- Carries the soft tyre of a hand-pushed toy and turns its axle.
- Datum: the wheel's middle plane, on the axis.
- Axle: cross-shaped, 4.75 mm across with 1.8 mm ribs, right through. It must turn with the wheel, yet push in by hand with under 30 N.
- Tyre: 28 mm wide, with two inward beads. Each bead is 2.4 mm wide, centred 11.0 mm from the middle plane, with a free bore of 32.4 mm. Outside the beads its bore is 35.7 mm. It is stretched on by hand, without glue.
- A spacer of 7.4 mm diameter stands on the axle on each side, from 8.1 mm outward.
- Load 30 N on the tyre, torque up to 20 N mm, 115 rpm.
- Quantity: 100,000 a year.

The tyre has to drive the axle without glue, so its beads must sit stretched and trapped. Each seat is 33.2 mm across, which stretches the 32.4 mm bead by 2.5 %. Lips 1.2 mm high stand on both sides of it. The seats are undercut, so two jaws close round the rim in the mould. ABS holds the size of seats and bore.

The barrel is 26.6 mm wide and 1.7 to 1.9 mm thick, thinning only toward its edges. A 1.5 mm web joins it to the hub in the middle plane, with six 1.2 mm spokes on each face to stiffen it against a tilted push. Six 4.9 mm holes lie between them.

The hub is 15.8 mm long, which leaves 0.2 mm to each spacer. Its cross bore pinches the axle by 0.025 mm, only on a 0.5 mm land in the middle, and opens toward both ends. A grip along the full length would be far too stiff to push by hand. I expect about 25 N, to be tested.

The model, in build123d:

```python
"""Rim."""

import math
from functools import cache
from build123d import *

M = 8.0  # module: pitch of studs and holes
PLAY = 0.1  # each side of a piece stands back from the grid
DRAFT = 0.6
WALL, DECK = 1.5, 1.2
HOLE_D = 4.9
AXLE_D, AXLE_RIB, AXLE_END = 4.75, 1.8, 0.6
CROSS_GRIP, CROSS_LAND = 0.025, 0.5  # a cross bore pinches the ribs' tips on one short land, and slides with 7 to 25 N; the kit's tools hold 0.01
CROSS_D, CROSS_RIB, LEAD_IN = AXLE_D - CROSS_GRIP, AXLE_RIB + 0.02, 0.3
RIM_W, RIM_SEAT, RIM_LIP, RIM_WALL, RIM_HUB = 26.6, 16.6, 17.8, 1.7, 8.2
BEAD_IN = 9.8
BEAD_OUT = 12.2
UP = (Align.CENTER, Align.CENTER, Align.MIN)
CUT = Mode.SUBTRACT
SIDES = (-1, 1)


def outline(points):
    with BuildSketch() as sketch:
        with BuildLine():
            Polyline(*points, close=True)
        make_face()
    return sketch.sketch


def turned(points):
    """The solid of revolution of an (r, z) profile."""
    with BuildPart() as solid:
        with BuildSketch(Plane.XZ):
            add(outline(points))
        revolve(axis=Axis.Z)
    return solid.part


def rib(x0, x1, y0, y1, root, tip):
    """A drafted block that stands on the height root and narrows toward the height tip."""
    with BuildPart() as solid:
        with BuildSketch(Plane(((x0 + x1) / 2, (y0 + y1) / 2, root), (1, 0, 0), (0, 0, tip - root))):
            Rectangle(abs(x1 - x0), abs(y1 - y0))
        extrude(amount=abs(tip - root), taper=DRAFT)
    return solid.part


@cache
def cross_socket(depth, land=AXLE_END + 2 * CROSS_LAND, d=CROSS_D):
    """Cutter for a cross bore from its land at z = 0 to its mouth, which has a lead-in; in a blind bore the land reaches past the axle's round end."""
    r, flank, draft = d / 2, CROSS_RIB / 2, (depth - land) * math.tan(math.radians(DRAFT))
    side = [(flank, 0), (flank, land), (flank + draft, depth)]
    with BuildPart() as bore:
        with BuildSketch(Plane.XZ, Plane.YZ):
            add(outline(side + [(-x, z) for x, z in side[::-1]]))
        extrude(amount=M / 2, both=True)
        add(turned([(0, 0), (r, 0), (r, land), (r + draft, depth), (0, depth)]), mode=Mode.INTERSECT)
        with Locations(Location((0, 0, depth), (180, 0, 0))):
            Cone(1.3 + 2 * LEAD_IN, 1.0, 3 * LEAD_IN, align=UP)
    return bore.part


@cache
def cross_hole(length, d=CROSS_D):
    """Cutter for a cross bore right through, with its land at the origin."""
    with BuildPart() as bore:
        with Locations(Rotation(0, 0, 0), Rotation(180, 0, 0)):
            add(cross_socket(length / 2, CROSS_LAND / 2, d))
    return bore.part


end, inner, hub = RIM_W / 2, RIM_SEAT - RIM_WALL, M - PLAY
half = [(0, hub), (RIM_HUB / 2 - 0.2, hub), (RIM_HUB / 2, WALL / 2), (inner - 0.2, WALL / 2), (inner, BEAD_OUT - 0.4), (RIM_SEAT, end), (RIM_LIP, end), (RIM_LIP, BEAD_OUT),
        (RIM_SEAT, BEAD_OUT), (RIM_SEAT, BEAD_IN), (RIM_LIP, BEAD_IN - 0.1), (RIM_LIP, BEAD_IN - 1.1), (RIM_SEAT, BEAD_IN - 1.2)]
with BuildPart() as part:
    add(turned([(x, -z) for x, z in half] + half[::-1]))
    for s in SIDES:
        with PolarLocations(0, 6):
            add(rib(RIM_HUB / 2 - 0.4, inner + 0.3, -DECK / 2, DECK / 2, 0, s * M / 2))  # spokes
    with PolarLocations(10, 6, 30):
        Cylinder(HOLE_D / 2, M, mode=CUT)
    add(cross_hole(2 * hub), mode=CUT)

result = part.part
```
